- Keeps a keyed pinion on the end of a motor shaft, inside a robot's gear housing.
- Datum: the pinion's end face, on the shaft's axis.
- The pinion's bore is 19 mm. Its keyway reaches 12.2 mm from the axis, and the roots of its teeth lie at 15.9 mm.
- The shaft ends 0.5 mm below the face, with an M6 thread. The screw's button head is Ø10.5 and 3.3 mm high.
- Beyond the face, 8.5 mm are free for washer and head.
- The teeth are straight, so there is almost no axial load. Speed up to 5,000 rpm, in grease.
- Yearly need: 400.

The screw head is smaller than the 19 mm bore, so a disc must bridge from it to the pinion's face. Its edge has to lie between the keyway, which ends at 12.2 mm, and the tooth roots at 15.9 mm. A diameter of 26 mm reaches past the keyway, so the disc bears on the pinion all round, and stays 2.9 mm inside the roots, clear of the mating gear.

With hardly any axial load, 2 mm of DC01 sheet is enough. If the screw is overtightened, the disc dishes by 0.5 mm at most and then rests on the shaft. Disc and head take 5.3 of the 8.5 mm.

It is laser-cut with a 6.6 mm hole, tumbled so no burr gets into the grease, and zinc-plated.

The part in OpenSCAD (millimetres):

```openscad
// Pinion washer.

$fn = 96;

eps = 0.01;

diameter = 26;
thickness = 2;
clearance = 6.6;  // M6

difference() {
    cylinder(d = diameter, h = thickness);
    translate([0, 0, -eps])
        cylinder(d = clearance, h = thickness + 2 * eps);
}
```
